On a glue melter's sheet steel hood, the removable front panel meets the fixed top deck edge to edge, and this part joins them from below so that both lie flush. The deck is 2 mm thick and 287 mm wide between the hood's side bands. The panel, also 2 mm thick, ends 1 mm ahead of the deck's front edge. Its two M4 screws come from above, 9 mm ahead of that edge and 131 mm to each side of the middle. Pins lower down carry the panel's weight, so only its top needs holding. A partition stands 8 mm behind the deck's front edge and ends 6 mm below the deck. The hood is welded and painted, and 120 are built a year.

Flush sheets need a support under the joint that stays with the deck. A flat strip of 2 mm DC01 steel is enough, laser cut, spot welded under the deck and painted with the hood.

It is 38 mm deep: 18 mm lie under the deck for the welds, and 20 mm stand out as a shelf for the panel. Both sheets rest on the same face, so equal thickness makes them flush. At 283 mm long it has 2 mm of play at each side band.

Two 5.4 mm holes take pressed-in M4 nuts, since 2 mm of sheet holds too little thread for screws that are undone for service. The holes lie 11 mm from the front edge. The strip passes over the partition with 4 mm to spare. Strip and nut together reach 4 mm below the deck, but the nuts' middles lie 17 mm ahead of the partition.

CAD program (CadQuery, mm):

```python
"""Ledge: x = 0 is the deck's middle and z = 0 its underside; the deck's front edge lies at y = 172, and the panel on the side of smaller y."""

import cadquery as cq

MELT_W = 337
SKIN = 2
BAND_W = 25
DECK_Y = 172
FRONT_SCREW_X = 131
FRONT_SCREW_Y = 163
CLINCH = {3: 4.2, 4: 5.4, 6: 8.7}  # holes for self-clinching nuts

INNER = MELT_W / 2 - BAND_W
FRONT_SCREWS = [(side * FRONT_SCREW_X, FRONT_SCREW_Y) for side in (-1, 1)]

ledge = (
    cq.Workplane("XY", origin=(0, DECK_Y - 20, -SKIN))
    .box(2 * (INNER - 2), 20 + 18, SKIN, centered=(True, False, False))
    .edges("|Z")
    .fillet(2)
    .copyWorkplane(cq.Workplane("XY"))
    .pushPoints(FRONT_SCREWS)
    .hole(CLINCH[4])
)

result = ledge
```
